A clutch hub keyed to a 22.2 mm crankshaft is held up against a shoulder by a 3/8-24 bolt in the shaft's end. The shaft stands 15 mm out of the hub's lower face, so something must carry the clamping force from the bolt's 28 mm washer, 3 mm thick and of mild steel with a 10 mm hole, to that face. Two clutch springs run past, one on each side, leaving 30 mm between them. The space is dry but not sealed, everything in it turns at up to 3,600 rpm, and 5,000 sets are built a year.

The force must go into the hub and not into the shaft's end, so the piece is a plain tube, 16 mm long: 1 mm more than the shaft stands out. With less than 15 mm the washer would bottom on the shaft and leave the hub loose.

I saw it from 28 x 2.5 mm mild steel tube. The 23 mm bore slides over the shaft with 0.4 mm all round, the outside matches the washer, and the springs are cleared by 1 mm on each side. The ring's section is 200 mm², which yields at 200 × 235 MPa = 47 kN. The washer gives way long before that. The bolt's head, 14.3 mm across flats, pushes it into the 23 mm bore with a lever of (23 - 14.3) / 2 = 4.35 mm, and its ring, 9 mm wide, dishes at about 2π × 235 × 3² / 4 × 9 / 4.35 = 6.9 kN; 1 mm of dishing puts it on the shaft's end. So the bolt is tightened to 5 kN only, which takes about 0.2 × 9.5 mm × 5 kN = 9.5 N·m, and is secured with thread lock. That is enough to hold the hub up, as the key carries the torque. Tumbling takes off the saw's burrs and zinc plating keeps rust away.

The part in FreeCAD (millimetres):

```python
"""Crank spacer."""

import FreeCAD as App
import Part
from FreeCAD import Vector

BELL_H = 81
CRANK_END = -46
SHOE_Z = 50
CRANK_SPACER_D, CRANK_SPACER_WALL, CRANK_SPACER_L = 28, 2.5, SHOE_Z - BELL_H - CRANK_END + 1

bore = CRANK_SPACER_D - 2 * CRANK_SPACER_WALL
d = CRANK_SPACER_D
length = CRANK_SPACER_L

result = Part.makeCylinder(d / 2, length).cut(Part.makeCylinder(bore / 2, length))
Part.show(result)
```
